A laser scanner looks out through a slot round a floor robot, and at the tail that slot needs a floor and, inboard, a screen that hides the inside. Measured from the drive axle and the centre plane, the floor lies on a skirt of 600 mm width that ends 462 mm behind, with its underside 164 mm above ground, and on four threaded M5 pillars at 381 mm behind, 151 mm out, and 268 mm behind, 238 mm out, on both sides. The skirt has its full width from 275 to 432 mm behind; from there it slants in to 380 mm at the tail, and toward the front to 534 mm at 256 mm behind, where it begins. Two 20 mm posts rise 270 mm behind and 178 mm out; the piece must slide off rearward past them with the skirt. A tray lies at 215 mm, the scanner's window hangs to 170 mm, a radar needs a 22.3 mm hole in the screen at 190 mm height, and screwdrivers must pass 438.5 mm behind, 140 mm out; 20 a year.

Floor and screen are one laser-cut sheet of 1.5 mm DC01 steel with a single bend. DC01 folds cleanly and welds to a thin skirt.

The floor follows the skirt's outline, and its top at 165.5 mm stays 4.5 mm below the scanner's window. Its inner edge has a 24 mm wide notch at each post, open toward the front. That gives 2 mm on each side of the post, so the piece slides straight off to the rear.

The screen is folded up between the notches, 268 mm behind the axle and 332 mm wide. It ends at 211 mm, 4 mm under the tray, so it never carries the tray's load. It holds the radar's 22.3 mm hole on the centre line.

Four 5.5 mm holes match the pillars, and two 9 mm holes let the screwdrivers through.

The part in CadQuery (millimetres):

```python
"""Rear ledge. The floor of the slot over a pod, with the neck's end wall folded up from it. It is notched to slide off past the posts.
y runs from the drive axle toward the tail; z = 0 is the floor's underside, 164 mm above ground."""

import cadquery as cq

NOSE_X, NOSE_Y = 190, 462  # where the flat of nose and tail ends
POD_X, CORNER_Y, POD_Y = 300, 432, 275  # the wide pod at each end
FLANK_X, FLANK_Y = 267, 256  # the recessed flank between the pods
CHASSIS_Z = 164
SKIN, CORNER_R = 1.5, 3  # cover sheet, and its inside radius at upright corners
SEAM = 0.3
NECK_Y, NECK_TOP = 268, 211  # upstand that closes the slot inboard of the laser fields
FOOTING_SCREW = 22
FOOTING_X, DRIVER_HOLE = 140, 9  # the driver comes up through the slot's floor
LOW_RADAR_Z = 190
PANEL_HOLE = 22.3
POST_X = 178
POST_Y = 270
POST_D = 20
SHELF_PILLARS = ((151, 381), (238, 268))
PILLARS = [(side * x, y) for x, y in SHELF_PILLARS for side in (-1, 1)]
CLEAR = {3: 3.4, 4: 4.5, 5: 5.5, 6: 6.6, 8: 9}
SIDES = (-1, 1)  # left and right

FOOTING_HOLES = [(side * FOOTING_X, NOSE_Y - SKIN - FOOTING_SCREW) for side in SIDES]

notch, root = POST_D + 4, NECK_Y + 6

# the pod's outline, cut off at the seam
seam_x = FLANK_X + (POD_X - FLANK_X) * SEAM / (POD_Y - FLANK_Y)
half = [(seam_x, FLANK_Y + SEAM), (POD_X, POD_Y), (POD_X, CORNER_Y), (NOSE_X, NOSE_Y)]
floor = (
    cq.Workplane("XY")
    .polyline(half + [(-x, y) for x, y in half[::-1]])
    .close()
    .extrude(SKIN)
    .edges("|Z")
    .edges("not <Y")
    .fillet(CORNER_R + SKIN)
)

# room for the neck and the posts
neck = cq.Workplane("XY").rect(2 * POST_X, 2 * root).extrude(SKIN)
notches = (
    cq.Workplane("XY")
    .pushPoints([(side * POST_X, 0) for side in SIDES])
    .slot2D(2 * (POST_Y + 4) + notch, notch, 90)
    .extrude(SKIN)
)

# the end wall, with its bend and a strip of the floor
wall_top = NECK_TOP - CHASSIS_Z
upstand = (
    cq.Workplane("YZ")
    .moveTo(NECK_Y, wall_top)
    .lineTo(NECK_Y, 2 * SKIN)
    .tangentArcPoint((NECK_Y + 2 * SKIN, 0), relative=False)
    .lineTo(root + 4, 0)
    .lineTo(root + 4, SKIN)
    .lineTo(NECK_Y + 2 * SKIN, SKIN)
    .tangentArcPoint((NECK_Y + SKIN, 2 * SKIN), relative=False)
    .lineTo(NECK_Y + SKIN, wall_top)
    .close()
    .extrude(POST_X - notch / 2, both=True)
)

ledge = floor.cut(neck).cut(notches).union(upstand)

result = (
    ledge
    .copyWorkplane(cq.Workplane("XY", origin=(0, 0, SKIN)))
    .pushPoints(FOOTING_HOLES)
    .hole(DRIVER_HOLE)
    .copyWorkplane(cq.Workplane("XY", origin=(0, 0, SKIN)))
    .pushPoints(PILLARS)
    .hole(CLEAR[5])
    .copyWorkplane(cq.Workplane("XZ", origin=(0, NECK_Y, LOW_RADAR_Z - CHASSIS_Z)))
    .pushPoints([(0, 0)])
    .hole(PANEL_HOLE)
)
```
